The steel lever of a hand-operated bar bender ends in a plain round tube, 25 mm outside and 20 mm inside, and needs a handhold that also covers its sawn end. Measured from that end, 181 mm of tube stays clear when the telescopic lever is pushed in; one hand pulls sideways here with about 220 N, heaves with up to 400 N at the end of a bend, and also draws the tube out and pushes it back along its length. Hands are often oily because the machine is oiled by hand, the workshop is damp and unheated, and 3,000 handholds are needed a year.

Oily hands and a damp shop point to NBR, which resists oil where natural rubber would swell. It is compression moulded round a core pin. The 24 mm bore is stretched onto the 25 mm tube, so it holds without glue or a clamp, and a 1 mm lead-in at the mouth helps it start.

At 102 mm long, it gives a whole hand room. The barrel swells from 30 mm at the mouth to 35.5 mm. It then narrows to 31.5 mm before a flared cap, which gives the hand a shoulder when drawing the tube out.

Fifteen rows of grooves, each 2 mm wide, give hold in four fields. Smooth strips between the fields keep the mould's parting line out of the grooves, and 3.6 mm of rubber remains beneath them.

A 4 mm end wall covers the sawn edge. Its 9 mm hole lets the core pin be held at both ends.

CAD program (CadQuery, mm):

```python
"""Grip."""

import cadquery as cq

INNER_D = 25
GRIP_L, GRIP_CAP_L, GRIP_END_T, GRIP_EDGE, GRIP_VENT = 102, 15, 4, 4, 9
GRIP_MOUTH_D, GRIP_BELLY_D, GRIP_NECK_D, GRIP_CAP_D = 30, 35.5, 31.5, 36
GRIP_BORE, GRIP_LEAD = INNER_D - 1, 1  # stretched onto the tube
RIBS, RIB_PITCH, RIB_GAP, RIB_FIRST, RIB_FLOOR = 15, 4.2, 2, 13, 15.6
MOUTH_GROOVES, MOUTH_GROOVE_R = [(2.5, 15.3), (5, 15.6)], 0.6


def grip_outside():
    """Along +x from its mouth: a barrel with four ribbed fields, and a flared cap."""
    neck = (GRIP_L - GRIP_CAP_L, GRIP_NECK_D / 2)
    grip = (
        cq.Workplane("XY")
        .moveTo(0, GRIP_MOUTH_D / 2)
        .threePointArc((neck[0] / 2, GRIP_BELLY_D / 2), neck)
        .lineTo(GRIP_L, GRIP_CAP_D / 2)
        .lineTo(GRIP_L, 0)
        .lineTo(0, 0)
        .close()
        .revolve(360, (0, 0, 0), (1, 0, 0))
        .faces(">X")
        .edges("%CIRCLE")
        .fillet(GRIP_EDGE)
    )
    grooves = (
        cq.Workplane("XY")
        .pushPoints(MOUTH_GROOVES)
        .circle(MOUTH_GROOVE_R)
        .revolve(360, (0, 0, 0), (1, 0, 0))
    )
    grip = grip.cut(grooves)
    gap = (
        cq.Workplane("YZ")
        .circle(GRIP_BELLY_D)
        .polygon(4, 2 * RIB_FLOOR * 2**0.5)
        .extrude(RIB_GAP)
    )
    for i in range(RIBS):
        grip = grip.cut(gap.translate((RIB_FIRST + i * RIB_PITCH, 0, 0)))
    return grip


def grip_inside():
    return (
        cq.Workplane("XY")
        .polyline([
            (0, 0),
            (0, GRIP_BORE / 2 + GRIP_LEAD),
            (GRIP_LEAD, GRIP_BORE / 2),
            (GRIP_L - GRIP_END_T, GRIP_BORE / 2),
            (GRIP_L - GRIP_END_T, GRIP_VENT / 2),
            (GRIP_L, GRIP_VENT / 2),
            (GRIP_L, 0),
        ])
        .close()
        .revolve(360, (0, 0, 0), (1, 0, 0))
    )


result = grip_outside().cut(grip_inside())
```
